The shaft carries a powered forearm bar on an elbow exerciser. Positions are in mm from the drive box's front face, inward positive.

- Ball bearings 20 x 42 x 12 at 5 to 17 and 45 to 57. A 0.5 mm shim lies behind the front one.
- Worm wheel, bore 22, hub from 19.5 to 43, with a 6 mm keyway. A loose ring fills the gap to the rear bearing.
- The bar's clamping hub, bore 20.03, with a 6 mm keyway, from -28 to -6.
- A stop cam, bore 20.03, with a 6 mm keyway, from 61 to 69. Its keyway lies opposite the bar's, which sets where the bar stops. A 3.4 mm hole through the cam at 65, a quarter turn anticlockwise from its keyway seen from the inner end, lets a key reach a screw in the shaft.
- An angle sensor's 6 mm spindle enters the inner end, up to 60.5, and must turn with the shaft without play.
- Worst load: 200 N across the bar at -126.5, with 74 N m of torque. The torque reverses.
- 200 a year.

The weakest place is the bar's keyway, where a 3.5 mm deep seat leaves 16.5 mm of the 20 mm. Counting only a 16.5 mm round, 74 N m gives 84 MPa of shear and the overhung 200 N gives 54 MPa of bending, about 155 MPa together. 42CrMo4 carries that with a wide margin for reversal.

The diameters step so that everything slides on from its own end. A 26 mm collar from 17.5 to 19.5 locates the front shim and the wheel. The wheel's seat is 22.03 mm, a press fit backed by a key. It stops at 42.8, just short of the hub's end, so the loose ring seats on the hub.

The two outer keyways run out at the shaft's ends. The inner end has a 6.02 mm bore, 10 mm deep, with an M3 cross thread to lock the sensor's spindle.

I turn it from both ends, mill the keyways, then grind the journals and the wheel's seat in one holding so that they run true.

Grinding leaves a radius in a plain inner corner. The shim's bore is 20.1 mm, only 0.045 mm clear all round, so at 17.5 it would ride on that radius and not lie flat on the collar. The journal therefore has a relief groove there, from 15.5 to 17.5 and 0.3 mm deep, with 0.2 mm radii in its corners. The rear journal meets the wheel's seat at 42.8. The loose ring's bore is also 20.1 mm and starts only 0.2 mm away, so a radius over about 0.4 mm would hold it off the hub. The same groove lies there, from 42.8 to 44.8. At 19.5 the wheel's bore has a 0.5 mm chamfer, so I allow a ground radius of up to 0.4 mm and need no groove.

The front groove leaves 19.4 mm. There 74 N m gives 52 MPa of shear and the 200 N at most 38 MPa of bending, under 100 MPa together, so the bar's keyway stays the weakest place.

CAD program (build123d, mm):

```python
"""Output shaft."""

from build123d import *

JOURNAL_FIT = 0.01
SHIM = 0.5
MAIN_BEARING = (20, 42, 12, 27)
WHEEL_BORE = 22
WHEEL_HUB = (19.5, 43)
SHAFT_D, SHAFT_COLLAR, SHAFT_ENDS, BEARING_YS = 20, 26, (-27, 69), (5, 45)
KEY = 6
KEY_SUNK = 3.5
SHAFT_JOURNAL = SHAFT_D + JOURNAL_FIT
RELIEF_L, RELIEF_DEEP, RELIEF_R = 2, 0.3, 0.2  # grooves where the ground journals meet the collar and the wheel's seat
WHEEL_SEAT, WHEEL_SEAT_END = WHEEL_BORE + 0.03, WHEEL_HUB[1] - 0.2  # the press fit alone carries 90 N m
WHEEL_KEY_Y, WHEEL_KEY, CAM_KEY, ROOT_KEY = 31, 22, 10, 20
KEY_SEATS = {"wheel": (WHEEL_KEY_Y, WHEEL_KEY, WHEEL_BORE, 1), "cam": (SHAFT_ENDS[1], 2 * CAM_KEY, SHAFT_D, 1), "root": (SHAFT_ENDS[0], 2 * ROOT_KEY, SHAFT_D, -1)}  # middle, length, diameter, side
CAM_Y = 61
CAM_T = 8
SENSOR_SHAFT, SENSOR_SEAT = 6, 10


def facing(origin, normal):
    return Plane(origin=origin, z_dir=normal)


def turned(outline):
    """A half section for a revolve about z, from (diameter, z) corners."""
    with BuildSketch(Plane.XZ, mode=Mode.PRIVATE) as section:
        Polygon(*[(d / 2, z) for d, z in outline], align=None)
    return section.sketch


def bore(origin, inward, d, depth):
    return Solid.make_cylinder(d / 2, depth, facing(origin, inward))


def shaft_outline():
    start, end = SHAFT_ENDS
    collar = BEARING_YS[0] + MAIN_BEARING[2] + SHIM
    d, floor = SHAFT_JOURNAL, SHAFT_JOURNAL - 2 * RELIEF_DEEP
    return [(d - 1.6, start), (d, start + 0.8), (d, collar - RELIEF_L), (floor, collar - RELIEF_L), (floor, collar), (SHAFT_COLLAR, collar), (SHAFT_COLLAR, WHEEL_HUB[0]),
            (WHEEL_SEAT, WHEEL_HUB[0]), (WHEEL_SEAT, WHEEL_SEAT_END - 0.5), (WHEEL_SEAT - 0.6, WHEEL_SEAT_END), (floor, WHEEL_SEAT_END), (floor, WHEEL_SEAT_END + RELIEF_L),
            (d, WHEEL_SEAT_END + RELIEF_L), (d, end - 0.5), (d - 1, end)]


start, end = SHAFT_ENDS
with BuildPart() as shaft:
    revolve(turned([(0, start), *shaft_outline(), (0, end)]), Axis.Z)
    fillet(shaft.edges().filter_by(GeomType.CIRCLE).filter_by(lambda e: abs(e.radius - (SHAFT_JOURNAL / 2 - RELIEF_DEEP)) < 0.01), RELIEF_R)  # the grooves' inner corners
    for middle, length, d, side in KEY_SEATS.values():
        with BuildSketch(Plane.YZ.offset(side * (d / 2 - KEY_SUNK))):
            with Locations((0, middle)):
                SlotOverall(length, KEY, rotation=90)
        extrude(amount=side * KEY, mode=Mode.SUBTRACT)
    add(bore((0, 0, end), (0, 0, -1), SENSOR_SHAFT + 0.02, SENSOR_SEAT), mode=Mode.SUBTRACT)
    add(bore((0, 0, CAM_Y + CAM_T / 2), (0, 1, 0), 3, SHAFT_D), mode=Mode.SUBTRACT)

result = shaft.part
```
